Design the front blade that gets under a 500 g opponent, for a sumo robot built 500 times a year and limited to 100 mm in width. Measured from the middle of its leading edge on the ground (y rearward, z up), it mounts on an upright face at y 20, 59 mm wide and up to z 30.8, with M3 threads at x ±24.3, z 26; that face may stand 0.7 mm higher from one robot to the next, yet the edge must touch the ring, and the wheels begin at y 30. It carries three border sensors at x 0 and ±39.4, each 17.8 mm wide and 5.3 mm thick with one M3 screw 13 mm behind its nose, which must look at the ring from under 10 mm and stay behind the edge, and it takes 35 N blows on the edge, from ahead or from below at a corner.

The edge has to touch the ring although the mounting height varies, so the flange has upright slots that let the blade drop 0.8 mm or rise 0.2 mm.

It is 1.9 mm S235, laser-cut, folded once and powder coated. The face is 97 mm wide and slopes at 47°. A 45° bevel ground underneath leaves a 0.3 mm land and lies 2° off the ring, so only the front of the edge slides.

Holes for the sensors' clinch nuts are 19.5 mm up the face. The noses then start 6.5 mm up it, 5 mm above the ring and 0.6 mm behind the edge. Beside the flange the face ends 5.1 mm beyond the outer holes' centres; the nuts need 4.8 mm.

A middle blow from ahead bends the 64 mm wide flange at its slots by at most 35 N × 26 mm. Over 34.4 mm³ that is 26 MPa. A corner blow also twists the blade and must be tested.

The model, in CadQuery:

```python
"""Scoop. The blade's face is z = 0 and its edge the x axis; the flange stands upright on the robot.
FLANGE_FACE and SCOOP_EDGE_Y are measured from the robot's axle, 64.5 mm behind the edge."""

import math
import cadquery as cq

SIDES = (1, -1)  # left, right
M3_CLEAR = 3.4
CLINCH_HOLE = 4.2
CORNER_R = 1
ROUND_R = 2
FLANGE_FACE, FLANGE_TOP = -46.4, 30
SCOOP_T = 1.9
SCOOP_BEND_R = SCOOP_T
SCOOP_SCREW_X, SCOOP_SCREW_Z = 24.3, 26
SCOOP_SET = (0.8, 0.2)  # how far its slots let the scoop go down and up
SCOOP_SLOT_L, SCOOP_SLOT_Z = M3_CLEAR + sum(SCOOP_SET), SCOOP_SCREW_Z + (SCOOP_SET[0] - SCOOP_SET[1]) / 2
SCOOP_ANGLE, SCOOP_EDGE_Y = 47, -64.5
SCOOP_HALF, SCOOP_FLANGE_HALF = 48.5, 32
SCOOP_SHOULDER, SCOOP_CORNER, SCOOP_TIP_R = 24.6, 4.5, 1.5
SCOOP_LAND, SCOOP_BEVEL = 0.3, 45
SCOOP_EDGE_Z = SCOOP_LAND * math.cos(math.radians(SCOOP_ANGLE))
SCOOP_SLOPE = (FLANGE_FACE - SCOOP_EDGE_Y) / math.cos(math.radians(SCOOP_ANGLE))
SCOOP_KNEE_Z = SCOOP_EDGE_Z + SCOOP_SLOPE * math.sin(math.radians(SCOOP_ANGLE))
SENSOR_X = [39.4, 0, -39.4]
SENSOR_SCREW = 19.5

fold = math.radians(90 - SCOOP_ANGLE)
rise = FLANGE_TOP - SCOOP_KNEE_Z
flange = cq.Plane(origin=(0, SCOOP_SLOPE, 0), xDir=(1, 0, 0), normal=(0, -math.sin(fold), math.cos(fold)))
tangent = SCOOP_BEND_R * math.tan(fold / 2)

half = [(SCOOP_HALF, 0), (SCOOP_HALF, SCOOP_SHOULDER - SCOOP_CORNER), (SCOOP_HALF - SCOOP_CORNER, SCOOP_SHOULDER),
        (SCOOP_FLANGE_HALF, SCOOP_SHOULDER), (SCOOP_FLANGE_HALF, SCOOP_SLOPE - tangent)]
blade = (
    cq.Workplane("XY")
    .polyline(half + [(-x, y) for x, y in half[::-1]]).close()
    .extrude(-SCOOP_T)
    .edges("|Z and (not <Y) and (not >Y)").fillet(CORNER_R)
    .edges("|Z and <Y").fillet(SCOOP_TIP_R)
    .faces(">Z").workplane(origin=(0, 0, 0))
    .pushPoints([(x, SENSOR_SCREW) for x in SENSOR_X])
    .hole(CLINCH_HOLE)
)

bend = (
    cq.Workplane("XZ", origin=(0, SCOOP_SLOPE - tangent, 0))
    .center(0, -SCOOP_T / 2)
    .rect(2 * SCOOP_FLANGE_HALF, SCOOP_T)
    .revolve(math.degrees(fold), (0, SCOOP_BEND_R + SCOOP_T / 2), (1, SCOOP_BEND_R + SCOOP_T / 2))
)

top = (
    cq.Sketch()
    .push([(0, (tangent + rise) / 2)])
    .rect(2 * SCOOP_FLANGE_HALF, rise - tangent)
    .reset()
    .vertices(">Y").fillet(ROUND_R)
    .reset()
    .push([(side * SCOOP_SCREW_X, SCOOP_SLOT_Z - SCOOP_KNEE_Z) for side in SIDES])
    .slot(SCOOP_SLOT_L - M3_CLEAR, M3_CLEAR, angle=90, mode="s")  # sets the edge on the floor
    .reset()
)
upright = cq.Workplane(flange).placeSketch(top).extrude(-SCOOP_T)

# The edge is bevelled underneath and slides on the ring
bevel = (
    cq.Workplane("YZ")
    .polyline([(0, -SCOOP_LAND), (0, -SCOOP_T),
               ((SCOOP_T - SCOOP_LAND) / math.tan(math.radians(SCOOP_BEVEL)), -SCOOP_T)])
    .close()
    .extrude(SCOOP_HALF, both=True)
)

result = blade.union(bend).union(upright).cut(bevel)
```
